A suction massage head plugs onto a robot arm by hand, and its vacuum has to connect in the same movement. Design the tube in the head that does this. We make 200 heads a year, each changed many times a day.

z = 0 is where the head's shoulder meets the coupling; z points into the head.
- Head: a 12 mm bore from z = 6.1 to 16, opening into a chamber with its floor at z = 16.
- Contact disc: from z = 4.5 to 6.1, with a 6 mm hole. Don't press on it.
- Socket in the arm: plain 6 mm bore from z = 4 down to -4, its mouth opened to 7 over the first 1.5 mm.

The latch leaves a little end float, and the joint must stay tight at 40 kPa below room pressure. The hose beyond has a 2 mm bore. Oil and disinfectant get in.

A seal on the end face would leak as soon as the latch let the head move. I seal on the socket's wall instead, where end float does no harm.

The nose is 5.8 across and reaches z = -3, so it enters 7 mm and stays 1 mm off the bottom. An O-ring of 3.5 x 1.5 sits at z = -0.5, well below the socket's widened mouth, which eases it in. Its groove is 3.6 across and 2 wide: (6 - 3.6) / 2 = 1.2 mm for a 1.5 cord, a 20% squeeze.

The bore is 2 mm, like the hose. That leaves only 0.8 mm of wall under the groove, so I turn the part from stainless steel 304, which also stands the disinfectant.

In the head, an 11.96 body fits the 12 bore and is glued there. A 14 mm flange, 2 thick, stops on the chamber's floor. The body ends 0.4 short of the contact disc.

The part in FreeCAD (millimetres):

```python
"""Air nipple."""

import FreeCAD as App
import Part
from FreeCAD import Vector

SLIP = 0.04
EDGE = 0.3
BOARD = 1.6
CABLE_BORE = 12
HEAD_D = 92
HEAD_FLOOR = 16
HEAD_PADS = 4.5
AIR_WAY = 2
NIPPLE_SEAL = {"groove": 3.6, "width": 2, "z": -0.5}
AIR_SOCKET = (6, 8)
NIPPLE_TIP = -3
SEAL_PLAY = 0.2


def rod(d, low, high):
    return Part.makeCylinder(d / 2, high - low, Vector(0, 0, low))


PADS_BACK = HEAD_PADS + BOARD


def seal_groove(seal):
    low = seal["z"] - seal["width"] / 2
    high = seal["z"] + seal["width"] / 2
    return rod(HEAD_D, low, high).cut(rod(seal["groove"], low - 1, high + 1))


def air_nipple_shape():
    """It enters the arm's socket by 7 and seals on its wall, whatever end float the latch leaves."""
    top = HEAD_FLOOR + 2
    shoulder = PADS_BACK + 0.4
    bore_r = AIR_WAY / 2
    head_r = (CABLE_BORE + 2) / 2
    body_r = (CABLE_BORE - SLIP) / 2
    tip_r = (AIR_SOCKET[0] - SEAL_PLAY) / 2
    # Radius and height, from the top down. Edges are broken.
    points = [
        (bore_r, top),
        (head_r - EDGE, top),
        (head_r, top - EDGE),
        (head_r, HEAD_FLOOR + EDGE),
        (head_r - EDGE, HEAD_FLOOR),
        (body_r, HEAD_FLOOR),
        (body_r, shoulder + EDGE),
        (body_r - EDGE, shoulder),
        (tip_r, shoulder),
        (tip_r, NIPPLE_TIP + EDGE),
        (tip_r - EDGE, NIPPLE_TIP),
        (bore_r, NIPPLE_TIP),
        (bore_r, top),
    ]
    half = Part.Face(Part.makePolygon([Vector(r, 0, z) for r, z in points]))
    return half.revolve(Vector(0, 0, 0), Vector(0, 0, 1), 360)


nipple = air_nipple_shape().cut(seal_groove(NIPPLE_SEAL))

result = nipple
Part.show(result)
```
